Job: hold a travel motor's gearbox and one bearing of the shaft that it drives by chain, inside a pallet shuttle. y runs from the shuttle's middle to its front wall, z up from the rail.

The wall's inner face is at y 369, the floor at z 38, and the deck cover passes at z 193.5. The shaft, 25 mm, lies at y 225, z 79.6 and needs a 25 × 47 × 12 bearing, held fast. The gearbox is centred on y 301.9, z 135.5, has a 68 mm pilot and four M6 threads on a 58 mm square, and its output passes through. The chain pulls up to 3.9 kN, 36 mm to one side of the bearing, and reverses. A tension roller on an M10 stud must move 18 mm against the chain. Mass counts. 100 a year.

Putting gearbox and shaft bearing in one plate lets most of the chain's 3.9 kN close inside it, instead of passing through wall and floor. It also fixes the chain's centre distance: after laser cutting, both seats are bored in one set-up, together with the end that meets the wall.

The plate is 15 mm aluminium 6061-T6. The bearing sits 12 deep in a press-fit seat of 46.965 and against a 3 mm shoulder. The edge stays 34 mm from the shaft's axis, which leaves 10.5 mm of metal beside the seat. The top is at z 185.5, under the cover by 8.

The plate stands in the corner of wall and floor, so it is held on two edges at right angles: three M8 threads in the end and three M5 below. The tension roller's slot is 11 wide.

The model, in build123d:

```python
"""Lane motor plate. X is the brief's y and Y its z, and the gearbox lies on top; LANE_SHAFT, LANE_MOTOR and LANE_FOOT_SCREWS_Y count y the other way."""

import math
from build123d import *

HEIGHT = 178
DECK_TOP = 205
LANE_WHEEL_D = 125
LEAD_IN = 0.5
BEARING_D = 47
BEARING_W = 12
SHOULDER_D = 41
BEARING_SEAT = BEARING_D - 0.035  # for the long shafts' bearings: a press fit that lasts in warm aluminium
PLATE_T, BAY = 15, 44  # bearing plates, and the chain bay between two of them
CHAIN_PITCH = 12.7
LINKS = 30
TEETH = 15
LINK_H = 11.8
CHAIN_RUN, CHAIN_SLACK = (LINKS - TEETH) / 2, 0.15  # pitches in a straight run; the centres are short by the slack
CENTRES = CHAIN_RUN * CHAIN_PITCH - CHAIN_SLACK
CHAIN_R = CHAIN_PITCH / 2 / math.sin(math.pi / TEETH)
TENSION_D = 30
TENSION_SLOT = 11
LONG_SLOT = (41.5, 18)


def reach(start, angle, distance=CENTRES):
    """The axle that a chain reaches from start."""
    return start[0] + distance * math.cos(math.radians(angle)), start[1] + distance * math.sin(math.radians(angle))


def tension_at(start, angle, hand, slot=LONG_SLOT, taken_up=0):
    """The axis of that chain's tension roller, to its left (1) or right (-1)."""
    return reach(reach(start, angle, slot[0]), angle + 90 * hand, CHAIN_R + (LINK_H + TENSION_D) / 2 - taken_up)


CROSS_BAY_Y = 449
PAIR_Y = 225
LANE_CHAINS = (174, 6)
LANE_MOTOR_CHAIN = 144
LANE_Z = DECK_TOP - HEIGHT + LANE_WHEEL_D / 2
LANE_SHAFT = (-PAIR_Y, LANE_Z - reach((0, 0), LANE_CHAINS[0])[1])
LANE_MOTOR = reach(LANE_SHAFT, LANE_MOTOR_CHAIN)
LANE_MOTOR_HAND = 1
GEARBOX_PILOT = 68
GEARBOX_BOLTS = 58
GUIDE_ROOM = 28
FRAME_LOW = 38
WALL_T = 15
INNER_PLATE_Y = CROSS_BAY_Y - BAY / 2 - PLATE_T
WALL_OUT = INNER_PLATE_Y - GUIDE_ROOM
WALL_IN = WALL_OUT - WALL_T
LANE_PLATE_SCREWS_Z, LANE_FOOT_SCREWS_Y = (55, 100, 143), (-325, -270, -205)  # the lane motor's plate stands in the corner of wall and floor
LANE_PLATE_LUG = 34  # round its bearing, which takes the motor chain's pull beside the sprocket
PITCH = {3: 0.5, 4: 0.7, 5: 0.8, 6: 1, 8: 1.25, 10: 1.5}
CLEAR = {3: 3.4, 4: 4.5, 5: 5.5, 6: 6.6, 8: 9, 10: 11}
HANGING = (Align.CENTER, Align.CENTER, Align.MAX)


def grid(dx, dy, x=0, y=0):
    """The corners of a rectangle about x, y; two points if one side is 0."""
    return sorted({(x + a * dx / 2, y + b * dy / 2) for a in (-1, 1) for b in (-1, 1)})


def on(z, points, way=1):
    """Places on the face at height z, which looks up or down."""
    return [Location(Plane((*p, z), x_dir=(1, 0, 0), z_dir=(0, 0, way))) for p in points]


def facing(way, points):
    """Places on a face that looks along way."""
    return [Location(Plane(p, z_dir=way)) for p in points]


def drill(places, d, depth=20):
    with Locations(*places):
        Cylinder(d / 2, depth, align=HANGING, mode=Mode.SUBTRACT)


def seat(places, d, depth):
    """A bore with a lead-in at its mouth."""
    drill(places, d, depth)
    with Locations(*places):
        Cone(d / 2, d / 2 + LEAD_IN, LEAD_IN, align=HANGING, mode=Mode.SUBTRACT)


def tap(places, m, depth):
    """A blind thread, drilled three pitches deeper."""
    drill(places, m, depth)
    drill(places, m - PITCH[m], depth + 3 * PITCH[m])


def outline(points, radius=0):
    """The face of a polygon, with its corners rounded."""
    with BuildSketch(mode=Mode.PRIVATE) as shape:
        with BuildLine():
            Polyline(*points, close=True)
        make_face()
        if radius:
            fillet(shape.vertices(), radius)
    face = shape.sketch.face()
    return face if face.normal_at().Z > 0 else -face


def tension_slot(start, angle, hand, side=1, slot=LONG_SLOT):
    """In the open sketch; side -1 gives its mirror image."""
    ends = [Vector(side * x, z) for x, z in (tension_at(start, angle, hand, slot, taken_up) for taken_up in (-1, slot[1]))]
    way = ends[1] - ends[0]
    with Locations((ends[0] + ends[1]) / 2):
        SlotCenterToCenter(way.length, TENSION_SLOT, rotation=math.degrees(math.atan2(way.Y, way.X)), mode=Mode.SUBTRACT)


def bearing_seats(points, d):
    """Seats for 6005 bearings, sunk from the plate's top face; each shoulder touches the outer ring only."""
    drill(on(PLATE_T, points), SHOULDER_D)
    seat(on(PLATE_T, points), d, BEARING_W)


def gearbox_seat(at):
    seat(on(PLATE_T, [at]), GEARBOX_PILOT, PLATE_T)
    drill(on(PLATE_T, grid(GEARBOX_BOLTS, GEARBOX_BOLTS, *at)), CLEAR[6])


y, z = -LANE_MOTOR[0], LANE_MOTOR[1]
lug_y, lug_z = PAIR_Y - LANE_PLATE_LUG, LANE_SHAFT[1] + LANE_PLATE_LUG
with BuildPart() as plate:
    with BuildSketch():
        add(outline([(WALL_IN, FRAME_LOW), (WALL_IN, z + 20), (y + 42, z + 50), (y - 42, z + 50), (y - 50, z + 42), (y - 50, lug_z + 12), (lug_y + 20, lug_z),
                     (lug_y, lug_z - 20), (lug_y, FRAME_LOW)]))
        tension_slot(LANE_SHAFT, LANE_MOTOR_CHAIN, LANE_MOTOR_HAND, -1)
    extrude(amount=PLATE_T)
    gearbox_seat((y, z))
    bearing_seats([(PAIR_Y, LANE_SHAFT[1])], BEARING_SEAT)
    tap(facing((1, 0, 0), [(WALL_IN, sz, PLATE_T / 2) for sz in LANE_PLATE_SCREWS_Z]), 8, 18)
    tap(facing((0, -1, 0), [(-sy, FRAME_LOW, PLATE_T / 2) for sy in LANE_FOOT_SCREWS_Y]), 5, 10)

result = plate.part
```
